On the left of a robot's upper arm, cables run along a flat cast deck and turn in at the elbow. This part closes that space against dust and splashes, and technicians remove it for service.

Dimensions are from the elbow axis, along the arm toward its root and across it:

- The deck's edge has a 60 mm radius round the axis. Its front edge lies 60 mm from the centre line. It ends about 234 mm toward the root, with rounded corners. Its back edge is an 1100 mm arc, 88.5 mm out at its peak, 245 mm toward the root.
- M3 threads in the deck: 54.5 mm beyond the axis on the centre line; 13.2 mm beyond it and 52.9 mm to either side; 219 mm toward the root, 74 mm to the back and 47 mm to the front.
- The cables stand up to 29 mm above the deck.
- A 2 mm foam seal lies under the rim and should be squeezed by about a third.
- 300 a year.

At 300 a year a simple two-plate mould pays, provided it needs no slides. I mould the cover in PC-ABS with a 2.4 mm wall, domed to 34.3 mm, which leaves a few millimetres over the cables.

The screws sit in deep slots that open upward and outward, so they draw straight out of the mould. Each head bears on a 3.3 mm floor. Below it a foot reaches 1.35 mm past the rim and stands on the metal. The feet set the seam, so the foam is squeezed from 2 to 1.35 mm however hard the screws are tightened.

The farthest two screws are 283 mm apart, and shrinkage varies over that length. The holes are therefore 3.6 mm for M3. The outline follows the deck's tip and back, and runs straight along the front. The gate is at the root end, on a small flat in the seam.

The part in FreeCAD (millimetres):

```python
"""Left arm cover.

The elbow axis stands at x = 450, y = 0, and the arm's root lies toward x = 0. z = 0 is the rim, 1.35 above the deck, and z points away from the deck.
The cover is built as its mirror image, with the arm's back toward +y, and mirrored last, so that in the result the back lies toward -y.
"""

import math
import FreeCAD as App
import Part
from FreeCAD import Vector

ARM_LENGTH = 450
TIP_R = 60
ARM_BACK = (205, -1011.5, 1100)
ARM_COVER_END, ARM_COVER_CORNER = 218, 28
ARM_COVER_ROWS = [(0, 0), (9, 1.5), (18, 6), (26, 14.5), (31.5, 25.5), (34.3, 38)]  # height, inset
COVER_WALL = 2.4
SEAM = 1.35


def belted(circles, z):
    """The outline, at height z, of a band laid anticlockwise round circles (x, y, radius)."""
    normals = [math.atan2(b[1] - a[1], b[0] - a[0]) - math.acos((a[2] - b[2]) / math.dist(a[:2], b[:2])) for a, b in zip(circles, circles[1:] + circles[:1])]
    bends = []
    for k, (x, y, r) in enumerate(circles):
        sweep = (normals[k] - normals[k - 1]) % math.tau
        angles = [normals[k - 1] + f * sweep for f in (0, 0.5, 1)]
        bends.append([Vector(x + r * math.cos(a), y + r * math.sin(a), z) for a in angles])
    edges = []
    for (a, mid, b), following in zip(bends, bends[1:] + bends[:1]):
        edges.append(Part.Arc(a, mid, b).toShape())
        edges.append(Part.LineSegment(b, following[0]).toShape())
    return Part.Wire(edges)


def placed(shape, x, y, way):
    """The shape turned by way about z, then moved to x, y."""
    return shape.transformed(App.Placement(Vector(x, y, 0), App.Rotation(Vector(0, 0, 1), way)).toMatrix())


def flowed(section, rows, count):
    """A smooth loft of section(*row): through rows at even steps, on curves that meet the given ones and never overshoot."""
    steps = [math.hypot(b[0] - a[0], 0.7 * abs(b[1] - a[1])) for a, b in zip(rows, rows[1:])]
    rates = [[(v - u) / h for u, v in zip(a, b)] for a, b, h in zip(rows, rows[1:], steps)]
    slopes = [rates[0], *([2 * p * q / (p + q) if p * q > 0 else 0 for p, q in zip(a, b)] for a, b in zip(rates, rates[1:])), rates[-1]]
    wires = []
    for i in range(count):
        s, k = i * sum(steps) / (count - 1), 0
        while k < len(steps) - 1 and s > steps[k]:
            s, k = s - steps[k], k + 1
        t, h = s / steps[k], steps[k]
        wires.append(section(*((1 + 2 * t) * (1 - t) ** 2 * a + t * (1 - t) ** 2 * h * p + t * t * (3 - 2 * t) * b + t * t * (t - 1) * h * q for a, b, p, q in zip(rows[k], rows[k + 1], slopes[k], slopes[k + 1]))))
    return Part.makeLoft(wires, True, False, False, 8)


def slope_of(rows, k, column):
    a, b = rows[max(k - 1, 0)], rows[min(k + 1, len(rows) - 1)]
    return (b[column] - a[column]) / (b[0] - a[0])


def pillow(outline, rows, wall):
    """A cover's body: outline(height, inset) lofted through rows (height, inset); with a wall, the room under it."""
    if wall:
        leans = [math.atan(slope_of(rows, k, 1)) for k in range(len(rows))]
        rows = [(-1, wall - 0.1), *((h - wall * math.sin(a), d + wall * math.cos(a)) for (h, d), a in zip(rows[1:], leans[1:]))]
    return flowed(outline, rows, 9)


def arm_cover_outline(height, inset):
    r = ARM_COVER_CORNER - 0.6 * inset
    x, (cx, cy, big) = ARM_COVER_END + inset + r, ARM_BACK
    back = cy + math.sqrt((big - inset - r + 0.02) ** 2 - (x - cx) ** 2)
    return belted([(x, inset + r - TIP_R, r), (ARM_LENGTH, 0, TIP_R - inset), (cx, cy, big - inset), (x, back, r)], height)


HEAD = 5.5


def at_angles(pcd, angles, centre=(0, 0)):
    return [(centre[0] + pcd / 2 * math.cos(math.radians(a)), centre[1] + pcd / 2 * math.sin(math.radians(a))) for a in angles]


J3_AT = (ARM_LENGTH, 0)
ARM_COVER_SCREWS = [(*at_angles(109, [a], J3_AT)[0], a) for a in (0, 76, -76)] + [(231, 74, 135), (231, -47, -135)]
COVER_FOOT, FOOT_RIM, BOSS_RIM = 3.3, 0.5, 2.6  # under a screw's head; how far foot and boss reach beyond that head
ARM_COVER_HOLE = 3.6  # ISO 273 coarse, for the shrinkage of the long covers
GATE_DEPTH = 2
ARM_GATE = (ARM_COVER_END, 12, 180, 9)


def gate_land(x, y, way, width):
    return placed(Part.makeBox(1.5, width, GATE_DEPTH, Vector(-1.5, -width / 2, 0)), x, y, way)


def slot(x, y, way, width, z0, z1):
    """A screw's slot, open to the side, with its draft."""
    def outline(z):
        r = width / 2 + 0.02 * (z - z0)
        return belted([(0, 0, r), (40, 0, r + 1)], z)
    return placed(Part.makeLoft([outline(z0), outline(z1)], True, True), x, y, way)


def screwed(outer, room, screws, gate, hole):
    """Slots, bosses, feet and holes for the screws."""
    outer = outer.fuse(gate_land(*gate)).removeSplitter()
    holes = []
    for screw in screws:
        x, y, _ = screw
        outer = outer.cut(slot(*screw, HEAD + 1.6, COVER_FOOT, 70))
        room = room.cut(slot(*screw, HEAD + 2 * BOSS_RIM, 0, 70))
        r = HEAD / 2 + FOOT_RIM
        pad = Part.makeCone(r - 0.1, r, SEAM + 0.1, Vector(x, y, -SEAM))
        outer, room = outer.fuse(pad).removeSplitter(), room.cut(pad)
        holes.append(Part.makeCylinder(hole / 2, SEAM + COVER_FOOT + 0.4, Vector(x, y, -SEAM - 0.2)))
    return outer, room, holes


def arm_cover():
    outer, room = (pillow(arm_cover_outline, ARM_COVER_ROWS, wall) for wall in (0, COVER_WALL))
    outer, room, holes = screwed(outer, room, ARM_COVER_SCREWS, ARM_GATE, ARM_COVER_HOLE)
    cover = outer.cut(room)
    for hole in holes:
        cover = cover.cut(hole)
    return cover.removeSplitter()


def left_arm_cover():
    return arm_cover().mirror(Vector(0, 0, 0), Vector(0, 1, 0))


result = left_arm_cover()
Part.show(result)
```
